The moving mass of a vibration absorber is a spool that carries a coil and its flux, up to 0.23 mWb. Measure from its lower face.

Two rubber rings of 30.58 mm bore are bonded to it, at 0.76 to 5.08 mm and at 22.86 to 27.94 mm, where the spool ends. They slide on dry and also overhang the coil, which must clear them by 0.5 mm a side. The coil has 625 turns of 0.35 mm wire over 0.1 mm of tape on every face it touches, with 0.1 mm of tape round it.

A plastic cap sits on the top face, centred by a stem 10.65 mm across and 2.03 mm long. Through it an M4 test rod pulls with 122 N.

Coil, cap and tapes weigh 37 g; the whole should come to about 123 g. The coil reaches 80 °C. Make three a year.

Flux, coil room and some 85 g of steel compete for one section. I turn the spool in one piece from 11SMnPb30, left bare for bonding.

The poles are 30.53 mm across, which gives the rings 0.05 mm of play. On a 19 mm core, 14 layers of 45 turns build 4.9 mm; with tape the coil is 29.2 mm across and clears the rings by 0.7 mm a side. The turns take 15.75 mm of the 17.78 mm groove, leaving room for tape and the inner wire's way out.

A bore, 9.5 mm across and 17 mm deep from below, removes about 10 g and brings the steel to 85 g. The core keeps 213 mm², so 0.23 mWb gives 1.1 T.

Above the bore about 7 mm of M4 thread takes the rod's pull in steel. The cap's seat is 11.0 mm across and 2.54 mm deep, so the stem doesn't bottom. Both poles, groove, seat and thread are cut in one chucking, which keeps them concentric.

CAD program (CadQuery, mm):

```python
"""Bobbin. Steel spool with a pole at each end: the absorber's mass. Lower pole's face at z = 0."""

from math import radians, tan
import cadquery as cq

INCH = 25.4
PAD_D = 1.44 * INCH
PAD_WALL = 3.0
PAD_BORE = PAD_D - 2 * PAD_WALL
LAND_PLAY = 0.05  # on the diameter, between each rubber ring and its pole
POLE_D = PAD_BORE - LAND_PLAY
POLE_H = 0.2 * INCH
GROOVE_H = 0.7 * INCH
CORE_D = 19.0  # gives the coil its room and its resistance; 1.1 T at full current
CORE_BORE, CORE_BORE_H, CORE_POINT = 9.5, 17.0, 140  # drilled from below: brings the moving mass to 123 g
CAP_SEAT_D, CAP_SEAT_H = 11.0, 0.1 * INCH  # centres the cap
ROD_THREAD = 4.0
BOBBIN_CHAMFER = 0.3

core_drill = (
    cq.Workplane("XZ")
    .polyline([
        (0, 0),
        (CORE_BORE / 2, 0),
        (CORE_BORE / 2, CORE_BORE_H),
        (0, CORE_BORE_H + CORE_BORE / 2 / tan(radians(CORE_POINT / 2))),
    ])
    .close()
    .revolve(360, (0, 0), (0, 1))
)

bobbin = (
    cq.Workplane("XY")
    .circle(POLE_D / 2).extrude(POLE_H)
    .faces(">Z").workplane().circle(CORE_D / 2).extrude(GROOVE_H)
    .faces(">Z").workplane().circle(POLE_D / 2).extrude(POLE_H)
    .faces(">Z").workplane().cboreHole(ROD_THREAD, CAP_SEAT_D, CAP_SEAT_H)
    .cut(core_drill)
)

# mouth of the rod's hole, then the rims of the poles and the mouths at both ends
bobbin = bobbin.edges(cq.selectors.RadiusNthSelector(0)).edges(">Z").chamfer(BOBBIN_CHAMFER)
bobbin = bobbin.edges(
    cq.selectors.RadiusNthSelector(-1) + cq.selectors.StringSyntaxSelector("<Z or >Z")
).chamfer(BOBBIN_CHAMFER)

result = bobbin
```
